Sand must not slip past the door in the floor of a pool robot's dirt basket. The door needs play to swing, and this piece closes the gap all round. A year's need is 40,000.

- Measured from the basket's centre, the door's top is 120 × 182.0 mm with corners of about 15. The basket's inner wall stands 0.7 mm outside it, at 121.3 × 183.3.
- The door is 2.2 mm thick. It has 3.6 mm holes at (±54, ±22), (±54, ±66), and at x -28, 0 and 24 with y ±85. Under the door, the corner of a rib stands 2.0 mm from the centre of each hole at x 24.
- An inlet stands up from the door. Its front face is at x -38, and its sides are at y ±73.
- The door opens downward at every emptying. The piece mustn't hinder that, and an owner must be able to replace it without tools.
- Chlorinated water, sun while it dries.

A gap of 0.7 mm that has to open freely calls for a soft lip, so this is a flat frame of silicone, 1.5 mm thick, that lies on the door. Silicone stays supple in chlorinated water and sun.

The frame measures 121.8 × 183.8 mm. It overhangs the door by 0.9 mm and is about 0.25 larger than the basket's wall on each side. At nominal size that touches all round, but hardly drags when the door swings. Moulding tolerances can use up the 0.25, so the fit has to be tested.

The band is 11.4 mm wide, enough to take the holes and still clear of the inlet. Fourteen plugs are moulded on, one for each hole. Their 3.6 mm shanks fill the holes and their 5 mm heads snap through the 2.2 mm door, so the frame pulls on and off by hand. The two heads at x 24 overlap the corner of the door's rib by 0.5 mm, and the rubber gives there. It is pressed in one piece, and the heads strip out of the mould because the rubber gives.

The model, in FreeCAD:

```python
"""Door wiper. A lip on the door that lies against the basket's wall, so that no sand gets past the door.
It is drawn upside down about the basket's centre: z = 0 is the face that lies on the door, and the plugs point up. Turned over about x, it fits the door."""

import FreeCAD as App
import Part
from FreeCAD import Vector

BASKET_L = 126
BASKET_W = 188
BASKET_R = 18
BASKET_WALL = 2.2
SIDES = (-1, 1)


def rounded_plate(length, width, r):
    """A plate below z = 0, centred on z, with rounded corners."""
    plate = Part.makeBox(length, width, 1.5, Vector(-length / 2, -width / 2, -1.5))
    return plate.makeFillet(r, [e for e in plate.Edges if e.BoundBox.ZLength > 1])


def flap_plug(grip):
    stem = Part.makeCylinder(1.8, grip)
    rim = Part.makeCylinder(2.5, 0.5, Vector(0, 0, grip))
    tip = Part.makeCone(2.5, 1.2, 1.2, Vector(0, 0, grip + 0.5))
    return stem.multiFuse([rim, tip]).removeSplitter()


WIPER_PLUGS = [(s * (BASKET_L / 2 - 9), y) for s in SIDES for y in (-66, -22, 22, 66)] + [(x, s * (BASKET_W / 2 - 9)) for s in SIDES for x in (-28, 0, 24)]

length, width, r, band = BASKET_L - 4.2, BASKET_W - 4.2, BASKET_R - 2.1, 11.4
wiper = rounded_plate(length, width, r).cut(rounded_plate(length - 2 * band, width - 2 * band, r - band))
plug = flap_plug(BASKET_WALL)
wiper = wiper.multiFuse([plug.translated(Vector(x, y, 0)) for x, y in WIPER_PLUGS])

result = wiper.removeSplitter()
Part.show(result)
```
